- Two of these side by side, inner faces 42 mm apart, form a bell crank that lifts a pallet rail. An actuator pushes one arm; the other raises the load on rollers.
- Datum: the crank's axis, with the lift lowered; y along the rail, z up.
- On the axis: a steel tube, 23 mm outside, fixed to both cheeks.
- Roller pin, 12 mm, at y 52, z -30. It stands still in the cheek.
- Link pin, 12 mm, at y -22.5, z -39. The crank swings on it by 60°, and nobody can grease it.
- Load: up to 5.4 kN from the roller pin on one cheek, when a pallet bears on the rail's edge; 1.9 kN from the link pin.
- Room through the whole swing: the floor is 57.5 mm below the axis. Lowered, the roof is 20 mm above it.
- 4,800 a year.

The two pins lie 60 and 45 mm from the axis, square to each other. I draw a round eye about each centre and join them with tangents, which gives a deep plate between the holes.

The room sets the eyes. A radius of 19 mm round the tube stays 1 mm under the lowered roof. A radius of 11.5 round the link pin passes 1 mm over the floor at mid-swing.

The stock is 7.94 mm S355. Halfway along the roller arm the plate is about 52 mm deep, so 5.4 kN x 30 mm over 3,600 mm³ gives 45 MPa. The roller pin presses on its hole with 57 MPa.

The link pin's hole is 14 mm and takes a PTFE-lined bush 8 mm long, which needs no grease. The roller pin fits straight into 12.03 mm. The tube's hole has 0.2 mm of play for welding. The cheeks are laser cut, welded to the tube, and only then reamed in line.

The part in build123d (millimetres):

```python
"""Crank cheek, drawn flat about the crank's axis: x here is the brief's y, y is its z, and the thickness runs along z."""

from math import cos, radians, sin
from build123d import *

CHEEK = 7.94
LIFT_ARM = 60
PUSH_ARM = 45
CRANK_ANGLE = 30
PIN_D = 12
TUBE_D = 23
CHEEK_BUSH_D = PIN_D + 2
ROLLER_AT = (LIFT_ARM * cos(radians(CRANK_ANGLE)), -LIFT_ARM * sin(radians(CRANK_ANGLE)))
PUSH_AT = (-PUSH_ARM * sin(radians(CRANK_ANGLE)), -PUSH_ARM * cos(radians(CRANK_ANGLE)))
LUG_BORE = 12.03
Z = Vector(0, 0, 1)
CUT = Mode.SUBTRACT


def at(point, way=Z, across=None):
    """A place whose z axis points along way."""
    return Location(Plane(origin=point, x_dir=across, z_dir=way))


def holes(d, points, way=Z, depth=30):
    """Holes that begin at the points and run along way."""
    with Locations(*(at(p, way) for p in points)):
        Cylinder(d / 2, depth, align=(Align.CENTER, Align.CENTER, Align.MIN), mode=CUT)


with BuildPart() as part:
    with BuildSketch():
        eyes = [(Vector(0, 0), 19), (Vector(PUSH_AT), 11.5), (Vector(ROLLER_AT), 11.5)]
        corners = []
        for (a, ra), (b, rb) in zip(eyes, eyes[1:] + eyes[:1]):
            way, lean = (b - a).normalized(), (ra - rb) / (b - a).length
            out = way * lean + way.cross(Z) * (1 - lean**2) ** 0.5
            corners += [a + out * ra, b + out * rb]
            with Locations(a):
                Circle(ra)
        Polygon(*corners, align=None)
    extrude(amount=CHEEK)
    holes(TUBE_D + 0.2, [(0, 0)])
    holes(CHEEK_BUSH_D, [PUSH_AT])
    holes(LUG_BORE, [ROLLER_AT])

result = part.part
```
